One of the parallel links that swing a gripper's finger, by 44° in all. 100 a year.

Datum: the pin in the gripper's nose, x along the link.

- Nose: 40 mm thick, rounded 6 mm about the pin. Behind it, at x -8 with the link straight, the body rises to 54 mm.
- Finger carrier: 16 mm thick, on a second pin at x = 66.
- Both pins are 4 mm, and turn in nose and carrier. The finger must not tilt sideways.
- The opposite finger has the same link. With the gripper shut, their centrelines come within 14.8 mm at the carrier pins.
- Load: 900 N along the link at the strongest grip.
- Wiped with disinfectant.

The link straddles a 40 mm nose at one end and a 16 mm carrier at the other, so it becomes two forks back to back, milled from one block. A link of separate side plates would let the finger twist.

The forks are 40.4 and 16.4 mm wide, which leaves 0.2 mm on each side. Between them, from x 9 to 46, the block stays solid and ties the arms together. Outside, it narrows from 54 to 32 mm toward the finger.

The pins are pressed into the link, in holes 0.02 mm under size. Both forks are reamed in line in a jig, since a skewed pin would bind. 7075 holds a pressed pin better than softer alloys. Strength is ample: 900 N over 68 mm² beside the nose pin is 13 MPa.

A width of 9 mm keeps the two links about 5 mm apart at their ends when shut. The rear ends 5 mm behind the pin, so its corners clear the body through the whole swing. It is hard anodised with the pin holes plugged: a layer of 0.04 mm would narrow them by as much, and treble the press in walls of only 2.5 mm.

The part in CadQuery (millimetres):

```python
"""Inner link."""

import math
import cadquery as cq

TIGHT = 0.02
SHELL_T = 27
NOSE_T = 20
LINK = 66
LINK_W = 9
PIN = 4
CARRIER_T = 16

# (x, z) or (x, z, corner radius)
half = [
    (9, NOSE_T + 0.2, 3.5),
    (-5, NOSE_T + 0.2),
    (-5, SHELL_T, 2),
    (33, SHELL_T, 6),
    (46, CARRIER_T, 6),
    (LINK + 5, CARRIER_T, 2),
    (LINK + 5, CARRIER_T / 2 + 0.2),
    (LINK - 20, CARRIER_T / 2 + 0.2, 3.5),
]

link = (
    cq.Workplane("XZ")
    .polyline([(p[0], p[1]) for p in half] + [(p[0], -p[1]) for p in half[::-1]])
    .close()
    .extrude(LINK_W / 2, both=True)
)

for x, z, r in (p for p in half if len(p) > 2):
    link = (
        link.edges("|Y")
        .filter(lambda e: math.hypot(e.Center().x - x, abs(e.Center().z) - z) < 0.01)
        .fillet(r)
    )

# reamed pin holes, through both arms at each end
result = (
    link.faces(">Z")
    .workplane(origin=(0, 0, SHELL_T))
    .pushPoints([(0, 0), (LINK, 0)])
    .hole(PIN - TIGHT)
)
```
